Design the upright member of a door frame for an outdoor cupboard; it has to serve on the left and on the right. Datum: the frame's front face, and the middle of its height.

- Top and bottom members have faces 34 wide and meet yours at 45 degree mitres. The frame is 514 high overall.
- A steel post stands beside the frame, 1.6 mm from its outer side, from 23 to 63 behind the front face. It is drilled for 4.2 tapping screws 43 behind that face, 200 above and below the middle. The screws go in from inside the cupboard.
- The door is 18 deep and weighs about 4 kg. Two weld-on hinges, 75 long, sit on the frame's inner side at ±150, and reach 17 behind the front face.

Rain, sun and greasy hands are normal, and cylinders knock against it. Quantity: 600 a year.

Knocks would chip a coating and let rust in, so this is bare stainless 304. Sheet of 1.2 mm, laser cut and bent twice into a channel, is stiff enough for a 4 kg door and welds well to the hinges.

The channel's two lips have different work, so they differ in depth. The outer one is 58 mm deep: it reaches along the post, past the screw line at 43. Two 4.5 mm holes, 400 mm apart, take the screws there, and washers fill the 1.6 mm gap. The inner lip is 22 mm deep, which backs the hinges over their full 17 mm and leaves room behind them for the screwdriver.

The face is 34 mm wide, with its ends cut at 45 degrees, on lines that are 514 mm apart at the outer edge and 446 at the inner one. The outer lip stops 2.4 mm short of each corner, to clear the bends, and is 509.2 mm long. Holes and mitres are symmetrical about the middle, so half a turn makes a left jamb into a right one.

CAD program (FreeCAD, mm):

```python
"""Door jamb, drawn lying down: its height runs along x, with the middle at x = 0; its front face is on z = 0, and the lips point to -z."""

import math

import FreeCAD as App
import Part
from FreeCAD import Vector

SKIN = 1.2
RECESS = 20
BOARD_T = 15
TUBE = 40
CLEAR_42 = 4.5
FRAME_Y = RECESS + BOARD_T
RAIL_Y = FRAME_Y + TUBE / 2
DOOR_Y = 12
DOOR_H = 514
CASING = 34
JAMB_D = 58
JAMB_LIP = 22
JAMB_SCREWS, JAMB_SCREW_Y = (-200, 200), RAIL_Y - DOOR_Y


def casing(length, outer, inner):
    """A channel with mitred ends, its outer edge on y = 0."""
    half, bend = length / 2 - 0.1, 2 * SKIN
    end = [(half - bend, 0), (half - bend, bend), (half - CASING + bend, CASING - bend), (half - CASING, CASING - bend), (half - CASING, CASING)]
    end = [(x + 0.1, y) for x, y in end]

    def line(y1, z1, y2, z2):
        return Part.LineSegment(Vector(0, y1, z1), Vector(0, y2, z2)).toShape()

    def arc(y, radius, side):
        """A quarter bend centred on y, with its lip towards side (1 or -1)."""
        mid = radius * math.sqrt(0.5)
        return Part.Arc(
            Vector(0, y + side * radius, -bend),
            Vector(0, y + side * mid, mid - bend),
            Vector(0, y, radius - bend),
        ).toShape()

    profile = Part.Wire([
        line(CASING, -inner, CASING, -bend),
        arc(CASING - bend, bend, 1),
        line(CASING - bend, 0, bend, 0),
        arc(bend, bend, -1),
        line(0, -bend, 0, -outer),
        line(0, -outer, SKIN, -outer),
        line(SKIN, -outer, SKIN, -bend),
        arc(bend, bend - SKIN, -1),
        line(bend, -SKIN, CASING - bend, -SKIN),
        arc(CASING - bend, bend - SKIN, 1),
        line(CASING - SKIN, -bend, CASING - SKIN, -inner),
        line(CASING - SKIN, -inner, CASING, -inner),
    ])
    channel = Part.Face(profile).extrude(Vector(length, 0, 0))
    channel.translate(Vector(-length / 2, 0, 0))

    outline = end + [(-x, y) for x, y in reversed(end)]
    points = [Vector(x, y, 0) for x, y in outline + outline[:1]]
    mitres = Part.Face(Part.makePolygon(points)).extrude(Vector(0, 0, -max(outer, inner)))
    return channel.common(mitres)


holes = [
    Part.makeCylinder(CLEAR_42 / 2, CASING, Vector(x, 0, -JAMB_SCREW_Y), Vector(0, 1, 0))
    for x in JAMB_SCREWS
]
jamb = casing(DOOR_H, JAMB_D, JAMB_LIP).cut(holes)

result = jamb
Part.show(result)
```
